Two narrow conductors on each substrate of a power module pass the gate signal, and its return, from a lead to two IGBT chips. One design serves for both. Datum: substrate's middle, x along it, mm.
- Room for the two, side by side: 4.0 wide, between load copper at up to 1200 V and the edge of the copper area; 41.6 long, x ±20.8, with the same load copper at both ends. Keep 0.7 from the load copper and between the two, under gel.
- Lead: bare wire 0.5 thick, soldered along the middle over a length of 3.
- Bond wires: two on each track, as far out as x ±16.8. They arrive crosswise, with feet 0.8 long and 0.3 wide.
- Current: 0.3 A rms, pulses of 4 A.
- Brazed to ceramic; etching is not available.
- 200,000 a year.

Width is the scarce size. Two tracks of 1.2 mm with two gaps of 0.8 mm fill the 4.0 mm exactly. A bond foot of 0.8 mm then has 0.2 mm of copper beyond each end, and the 0.5 mm lead has room for a solder fillet on both sides.

The length of 40 mm puts the outermost bond 3.2 mm from the track's end, and leaves 0.8 mm to the load copper at each end. Current decides nothing: 0.3 A in 0.36 mm² is less than 1 A/mm².

The track is a plain strip of oxygen-free copper, 0.3 mm thick, blanked with corners rounded to 0.4 mm. It is symmetrical, so it can't be placed the wrong way round, and the same blank serves gate and return.

CAD program (CadQuery, mm):

```python
"""Signal track. Gate, or emitter sense; it carries no load current."""

import cadquery as cq

FOIL_T = 0.3
FOIL_R = 0.4
MINUS_L = 40
SIGNAL_W = 1.2

result = (
    cq.Workplane("XY")
    .box(MINUS_L, SIGNAL_W, FOIL_T)
    .edges("|Z")
    .fillet(FOIL_R)
)
```
